- Last spur gear before the reducer that tilts a robot's wrist.
- Meshes with an idler: module 2, 70 teeth, 20° pressure angle, 140 mm between centres, ratio 1:1.
- Sits on the reducer's input shaft: Ø20.03, seat 18 mm long, with a 6 mm wide key that stands 2.5 mm out of the shaft.
- Axial room: 26 mm between the reducer's end plate and the cover, with the seat in the middle.
- Torque 22 Nm lasting, 67 Nm at peak, in both directions; up to 1,420 rpm.
- Runs in oil between 0 and 50 °C.
- 300 a year.

Equal ratio on 140 mm means 70 teeth of module 2, Ø144 over the tips. At peak 67 Nm on a radius of 70 mm is 960 N on the teeth. That is light, but the direction changes with every move, so I want hard flanks and a tough core: 16MnCr5, case-hardened.

The blank is turned as a plain disc, 18 mm wide, as long as the shaft's seat. That leaves 4 mm to end plate and cover. It has no hub and no thinned web, which keeps it flat in the quench.

The teeth are hobbed 0.1 mm thin and run as quenched, because that play takes up their distortion. Only the bore is ground afterwards, to 20 mm. Warmed, the wheel goes onto the shaft with 0.03 mm of interference. The key alone would see 6.7 kN, or about 150 MPa over 18 × 2.5 mm, and the shrink fit takes part of it.

The part in build123d (millimetres):

```python
"""Tilt wheel. Z runs along its axis from the wrist's centre toward the cover; the end plate's face is at 134 and the cover's at 160."""

import math
from collections import namedtuple
from functools import cache
from build123d import *

X, Y, Z = Vector(1, 0, 0), Vector(0, 1, 0), Vector(0, 0, 1)
SUB = Mode.SUBTRACT
GROOVES = {2: (3, 1.5), 3: (4.2, 2.3)}  # for an O-ring's cord: width, depth
PITCH = {3: 0.5, 4: 0.7, 5: 0.8, 6: 1, 8: 1.25, 10: 1.5, 12: 1.75, 16: 2, 18: 1.5, 20: 2.5, 24: 3, 27: 2}  # M18 and M27 are fine
KEYS = {16: (5, 5, 3), 20: (6, 6, 3.5), 25: (8, 7, 4), 32: (10, 8, 5), 35: (10, 8, 5)}  # DIN 6885: width, height, depth in the shaft


def polar(r, angle, u=0, v=0):
    return u + r * math.cos(math.radians(angle)), v + r * math.sin(math.radians(angle))


SHAFT_FILLET = 0.8
MODULE = 2
THINNING = 0.05
Z_IDLER = 70
TILT_GEARS = (138, 156)
Turned = namedtuple("Turned", "outside inside chamfer", defaults=[(), 0.6])
TILT_WHEEL = Turned([(MODULE * (Z_IDLER + 2), *TILT_GEARS)], [(20, *TILT_GEARS)])


def top(z):
    return Plane.XY.offset(z)


def polygon(plane, points, r=0):
    """A polygon; a third number rounds that corner, r all others."""
    spots, ends = [Vector(p[0], p[1]) for p in points], []
    for k, p in enumerate(spots):
        radius = points[k][2] if len(points[k]) > 2 else r
        a, b = (spots[k - 1] - p).normalized(), (spots[(k + 1) % len(spots)] - p).normalized()
        half = math.acos(max(-1, min(1, a.dot(b)))) / 2
        ends.append((p + a * (radius / math.tan(half)), p + (a + b).normalized() * (radius / math.sin(half) - radius), p + b * (radius / math.tan(half))) if radius else (p,))
    edges = []
    for here, there in zip(ends, ends[1:] + ends[:1]):
        edges += [Edge.make_three_point_arc(*here)] if len(here) > 1 else []
        edges += [Edge.make_line(here[-1], there[0])] if (here[-1] - there[0]).length > 1e-6 else []
    return plane * Face(Wire(edges))


def belt(plane, circles, grow=0):
    """The outline that runs anticlockwise round circles (u, v, r); a negative radius is a hollow."""
    circles = [(u, v, r + grow) for u, v, r in circles]
    pairs = list(zip(circles, circles[1:] + circles[:1]))
    normals = [math.degrees(math.atan2(b[1] - a[1], b[0] - a[0]) - math.acos((a[2] - b[2]) / math.dist(a[:2], b[:2]))) for a, b in pairs]
    edges = []
    for k, (a, b) in enumerate(pairs):
        sweep = (normals[k] - normals[k - 1]) % 360 - (360 if a[2] < 0 else 0)
        edges.append(Edge.make_three_point_arc(*(polar(a[2], normals[k] - sweep * t, *a[:2]) for t in (1, 0.5, 0))))
        edges.append(Edge.make_line(polar(a[2], normals[k], *a[:2]), polar(b[2], normals[k], *b[:2])))
    return plane * Face(Wire(edges))


def oblong(plane, u0, u1, v0, v1, r=0):
    return polygon(plane, [(u0, v0), (u1, v0), (u1, v1), (u0, v1)], r)


def centred(plane, size, r=0, u=0, v=0):
    return oblong(plane, u - size[0] / 2, u + size[0] / 2, v - size[1] / 2, v + size[1] / 2, r)


def tooth_outline(plane, teeth, module):
    """Involute teeth of 20 degrees, with the root that a hob leaves; a tooth points along the plane's x."""
    pitch = module * teeth / 2
    base, tip, root = pitch * math.cos(math.radians(20)), pitch + module, pitch - 1.25 * module
    involute = lambda r: math.degrees(math.tan(t := math.acos(min(1, base / r))) - t)
    half = lambda r: math.degrees((math.pi / 2 - THINNING) * module / 2 / pitch) + involute(pitch) - involute(r)
    low = max(base, root + 0.3 * module)
    foot = min(half(low) + math.degrees((0.9 * module + low - root) / 4 / root), 0.93 * 180 / teeth)
    flank = [(root, foot), ((2 * root + low) / 3, half(low) + math.degrees(0.09 * module / root)), (low, half(low)), ((low + tip) / 2, half((low + tip) / 2)), (tip, half(tip))]
    edges = []
    for k in range(teeth):
        a = k * 360 / teeth
        run = [polar(r, a - h) for r, h in flank] + [polar(tip, a)] + [polar(r, a + h) for r, h in flank[::-1]] + [polar(root, a + 180 / teeth), polar(root, a + 360 / teeth - foot)]
        edges += [Edge.make_three_point_arc(*run[i:i + 3]) for i in range(0, 12, 2)]
    return plane * Face(Wire(edges))


def half_section(piece):
    """The (r, z) outline of a turned piece, its outer edges broken."""
    def run(steps):
        return [(d / 2, z) for ds, *zs in steps for d, z in zip(ds if isinstance(ds, tuple) else (ds, ds), zs)]
    z0, z1, inner, chamfer = piece.outside[0][1], piece.outside[-1][2], run(piece.inside), piece.chamfer
    inner = [(0, z0), (0, inner[0][1])] + inner if inner and inner[0][1] > z0 else inner
    inner = inner + [(0, inner[-1][1]), (0, z1)] if inner and inner[-1][1] < z1 else inner or [(0, z0), (0, z1)]
    points = [Vector(p) for p in dict.fromkeys(run(piece.outside) + inner[::-1])]
    out = []
    for before, p, after in zip(points[-1:] + points, points, points[1:] + points[:1]):
        a, b = p - before, after - p
        square = p.X > (0 if p.Y in (z0, z1) else 12.5) and a.cross(b).Z > 0 and abs(a.dot(b)) < 1e-6 and min(a.length, b.length) > 2.2 * chamfer
        out += [p - a.normalized() * chamfer, p + b.normalized() * chamfer] if square else [p]
    return [(p.X, p.Y) for p in out]


def at(point, way=Z, x=None):
    return Location(Plane(Vector(point), x_dir=x or (Y if abs(way.X) > 0.999 else X - way * way.X), z_dir=way))


def spun(section, point=(0, 0, 0), way=Z):
    return at(point, way) * Solid.revolve(polygon(Plane.XZ, section), 360, Axis.Z)


def keyway(d, z0, z1, play=0.0):
    """A key on a shaft of d along Z, on its +X side, or with play the slot for it in a hub."""
    width, height, depth = KEYS[d]
    return Solid.extrude(oblong(top(z0), 0, d / 2 - depth + height + play, -width / 2, width / 2), Z * (z1 - z0))


LEAD = 0.8  # lead-in of bores and spigots


def core_size(d):
    return round(d - PITCH[d], 1)


def cutter(c):
    """What a feature takes away at one place, along Z."""
    if c.kind == "turn":
        return spun(c.d)
    if c.kind in ("flat", "keyseat"):
        return Solid.extrude(centred(top(0), c.d[:2], c.d[2]), Z * c.above)
    if c.kind == "channel":
        return Solid.extrude((belt(top(0), c.d, GROOVES[2][0] / 2) - belt(top(0), c.d, -GROOVES[2][0] / 2)).face(), -Z * c.depth)
    r, low = c.d / 2, -c.depth
    if c.kind == "tap":
        core, floor = core_size(c.d) / 2, low - 3 * PITCH[c.d]
        return spun([(0, 1), (r, 1), (r, low), (core, low), (core, floor), (0, floor - 0.6 * core)])
    return spun({"face": [(c.inner / 2, 0), (r, 0), (r, c.above), (c.inner / 2, c.above)],
                 "back": [(0, 0), (r, 0), (r, -c.above), (0, -c.above)],
                 "groove": [(0, 0), (r, 0), (r, -c.above), (0, -c.above)],
                 "bore": [(0, low), (r, low), (r, -LEAD), (r + LEAD, 0), (0, 0)],
                 "spigot": [(c.inner / 2, 0), (r, 0), (r, c.above), (c.inner / 2 - LEAD, c.above), (c.inner / 2 - LEAD, c.depth), (c.inner / 2, c.depth - LEAD)],
                 "ream": [(0, 1), (r, 1), (r, low), (r - 0.04, low), (r - 0.04, low - 0.6), (0, low - 0.6 - 0.6 * (r - 0.1))],
                 "drill": [(0, c.above + 1), (r, c.above + 1), (r, low), (0, low - 0.6 * r)],
                 }.get(c.kind, [(0, c.above + 1), (r, c.above + 1), (r, low), (0, low)]))


def machine(cuts):
    if cuts:
        add([at(p, c.way) * cutter(c) for c in cuts for p in c.places], mode=SUB)


@cache
def bar(outside, inside, chamfer):
    with BuildPart() as part:
        revolve(polygon(Plane.XZ, half_section(Turned(outside, inside, chamfer))), Axis.Z)
    return part.part


def turned(piece, roots=()):
    """roots: the inside corners (r, z) that are filleted."""
    blank = bar(tuple(piece.outside), tuple(piece.inside), piece.chamfer)
    if not roots:
        return blank
    with BuildPart() as part:
        add(blank)
        fillet([e for e in part.edges().filter_by(GeomType.CIRCLE) if any(math.dist((e.radius, e.arc_center.Z), root) < 0.01 for root in roots)], SHAFT_FILLET)
    return part.part


piece = TILT_WHEEL
teeth = Z_IDLER
cuts = ()
keyed = 20
roots = ()

d, z0, z1 = max(piece.outside)
blank = turned(piece, roots)
gaps = Face(Wire.make_circle(d / 2 + 1, top(z0)), [tooth_outline(top(z0), teeth, d / (teeth + 2)).outer_wire()])
with BuildPart() as part:
    add(blank)
    if keyed:
        add(keyway(keyed, *piece.inside[0][1:], 0.3), mode=SUB)
    machine(cuts)
    add(Solid.extrude(gaps, Z * (z1 - z0)), mode=SUB)

result = part.part
```
